Walk-on cover for a floor air outlet. Datum: centre of its flat top, x lengthwise, depths downward.

- Floor opening 254 × 101.6 mm: cover its edge by 10 to 30 mm, unfastened, with nothing over 8 mm above the floor.
- Send air toward both ends and toward −y.
- Box below: 242 × 92.2 mm inside. Its flanges, from y = ±46.7 to ±58.7, are joined to the cover's underside.
- Two upright supports, 1.5 mm thick, cross the box at x = ±50.5. Their tops are 80 mm long and stand 0.1 mm above the datum.
- A control wheel of 23 mm radius, centred at y = 22, depth 21.5, turns between x = 111 and 114.5 and must come through.
- Damper blades rise to depth 17.
- 900 N from a sole, ball of foot or heel, with under 1 mm of set.
- Wet mopping. 200,000 a year.

The cover must be open to air and still carry a person, so it is one sheet of 1.2 mm DC01, lanced and pressed from coil, then primed and powder coated.

Each louvre is cut from its own slot and stays joined along one edge. Five at each end slope outward at 62°, and seven pairs in the middle slope toward −y at 55°. The outermost stand at 80° in wider slots. That leaves 2.2 mm beside the wheel, where a 62° louvre would cross its plane. The deepest louvre ends at 12.2 mm, clear of the blades.

Beads 1.5 mm high run over the two supports, and over a third at x = 0, and make room for their tops. The border falls 3.5 mm to a narrow lip, so the flat stands 4.7 mm above the floor and the beads 6.2 mm. At 292 × 140 mm it covers the opening's edge by 19 mm.

A heel is the reason why the middle louvres come in pairs. In one length of 88 mm they would take an estimated set of 1.7 mm, 0.7 mm over the limit. So each is divided into two, 37.5 mm long, with a solid strip 13 mm wide between them under the third bead. Where a 60 mm heel puts a load P on one bar, the bending falls from P/2 × (44 − 15) = 14.5 P to P/60 × 37.5² / 8 = 2.9 P, a fifth. The set falls at least as far, since steel sets only beyond its yield: to 1.7 / 5 = 0.34 mm at most, within the limit. The strip costs the middle slots 13 of their 88 mm, or 15%.

This holds only with a support under the strip. Without one, flat 1.2 mm sheet would have to carry the middle of the 88 mm span, so the cover must not be made until that support is agreed. The designers of the supports and of the box's sides are asked for a third one at x = 0 like the others, 1.5 mm thick with a top 80 mm long and 0.1 mm above the datum, and for the slots that hold it.

That strip does nothing for the end louvres. They are steeper but longer, 91.5 mm without a support, and their set is still unknown. Press a 60 mm heel on them with 900 N before the tool is made. If they set by 1 mm or more, divide them too, with a solid strip along y = 0 over an upright support that runs from the one at x = ±50.5 to the box's end, at most 10 mm deep where it passes the wheel. The model below has the end louvres undivided.

The part in CadQuery (millimetres):

```python
"""Faceplate."""

from math import radians, sqrt, tan
import cadquery as cq

FACE_L, FACE_W, FACE_CORNER = 292, 140, 9
FACE_T = 1.2
LIP_W, RIM_DROP, RIM_DRAFT, CROWN_R, FOOT_R = 2.5, 3.5, 42, 3, 2
BEAD_X, BEAD_L, BEAD_H, BEAD_R = 50.5, 88, 1.5, 4
LOUVRE_PITCH, LOUVRE_W = 12.7, 10.5
END_COUNT, END_EDGE, END_L, END_SLOPE = 5, 57.5, 91.5, 62
LAST_W, LAST_SLOPE = 12.5, 80  # the outermost louvres stand steeper, clear of the wheel
MID_COUNT, MID_EDGE, MID_L, MID_SLOPE = 7, 43, 37.5, 55
MID_STRIP = 13  # solid strip between the paired middle louvres, over the third support
SLOT_TAPER, MID_EASE = 1, 1  # slanted slot ends; the middle bars widen toward their ends
CLIP_L, CLIP_W = 7, 3  # each louvre takes the whole width of its slot, and its corners are clipped


def k_factor(t, radius):
    """Neutral layer of a bend."""
    return 0.5 if radius > 3 * t else 0.38


def allowance(angle, t, radius=None):
    """Flat length of a bend; its inside radius is one thickness unless it is given."""
    radius = radius or t
    return radians(angle) * (radius + k_factor(t, radius) * t)


def louvres():
    """Each louvre's root on the face (x points across its slot), its slope, and the outlines of slot and fin."""
    rows = []
    for i in range(END_COUNT):
        width, slope = (LAST_W, LAST_SLOPE) if i == END_COUNT - 1 else (LOUVRE_W, END_SLOPE)
        root = cq.Location((-END_EDGE - i * LOUVRE_PITCH - width, 0, 0))
        for turn in (0, 180):
            turned = cq.Location((0, 0, 0), (0, 0, 1), turn) * root
            rows.append((turned, slope, *louvre_outlines(END_L, width, slope, 0)))
    mid_x = (MID_STRIP + MID_L) / 2
    for i in range(MID_COUNT):
        for x in (-mid_x, mid_x):
            root = cq.Location((x, MID_EDGE - i * LOUVRE_PITCH - LOUVRE_W, 0), (0, 0, 1), 90)
            rows.append((root, MID_SLOPE, *louvre_outlines(MID_L, LOUVRE_W, MID_SLOPE, MID_EASE if i else 0)))
    return rows


def louvre_outlines(length, width, slope, ease):
    end, tip = length / 2, length / 2 - SLOT_TAPER
    shared = [(allowance(slope, FACE_T), -end), (width - CLIP_W, -tip)]
    slot = [(0, -end), *shared, (width - ease, -tip), (width, CLIP_L - tip)]
    fin = [*shared, slot[-1]]
    return [half + [(x, -y) for x, y in reversed(half)] for half in (slot, fin)]


def louvre(slope, fin):
    hinge_z = -2 * FACE_T
    bend, half_length = fin[-1]
    blade = (
        cq.Workplane("XY")
        .polyline(fin)
        .close()
        .extrude(-FACE_T)
        .translate((-bend, 0, 0))
        .rotate((0, 0, hinge_z), (0, 1, hinge_z), slope)
    )
    return (
        cq.Workplane("YZ")
        .moveTo(0, -FACE_T / 2)
        .rect(2 * half_length, FACE_T)
        .revolve(slope, (0, hinge_z), (1, hinge_z))
        .union(blade)
    )


def inner_edges(face):
    return [edge for wire in face.innerWires() for edge in wire.Edges()]


def face_form(under):
    """All that lies below the pressed face, or below a layer `under` inside it."""
    inset = LIP_W + under * tan(radians(45 - RIM_DRAFT / 2))
    lip_z = -RIM_DROP - under
    outline = (
        cq.Sketch()
        .rect(FACE_L - 2 * inset, FACE_W - 2 * inset)
        .vertices()
        .fillet(FACE_CORNER - inset)
    )
    raised = (
        cq.Workplane("XY")
        .placeSketch(outline)
        .extrude(RIM_DROP, taper=RIM_DRAFT)
        .translate((0, 0, lip_z))
    )
    form = (
        cq.Workplane("XY", origin=(0, 0, lip_z))
        .rect(FACE_L + 20, FACE_W + 20)
        .extrude(-20)
        .union(raised)
        .faces(">Z")
        .edges()
        .fillet(CROWN_R - under)
    )
    lip = form.faces("|Z").faces(">Z[1]").val()
    form = form.newObject(inner_edges(lip)).fillet(FOOT_R + under)

    half = BEAD_L / 2 - sqrt(BEAD_H * (2 * BEAD_R - BEAD_H))
    r = BEAD_R - under
    d = r * sqrt(0.5)
    for x in (-BEAD_X, 0, BEAD_X):
        bead = (
            cq.Workplane("XY", origin=(x, 0, BEAD_H - BEAD_R))
            .moveTo(0, -half - r)
            .threePointArc((d, -half - d), (r, -half))
            .lineTo(r, half)
            .threePointArc((d, half + d), (0, half + r))
            .close()
            .revolve(360, (0, 0), (0, 1))
        )
        form = form.union(bead)
    flat = form.faces("|Z").faces(">Z").val()
    return form.newObject(inner_edges(flat)).fillet(FACE_T + under)


blank = cq.Workplane("XY").box(FACE_L, FACE_W, 4 * RIM_DROP).edges("|Z").fillet(FACE_CORNER)
face = face_form(0).cut(face_form(FACE_T)).intersect(blank)

for root, slope, slot, fin in louvres():
    opening = cq.Workplane("XY").polyline(slot).close().extrude(-FACE_T)
    face = face.cut(opening.val().moved(root)).union(louvre(slope, fin).val().moved(root))

result = face
```
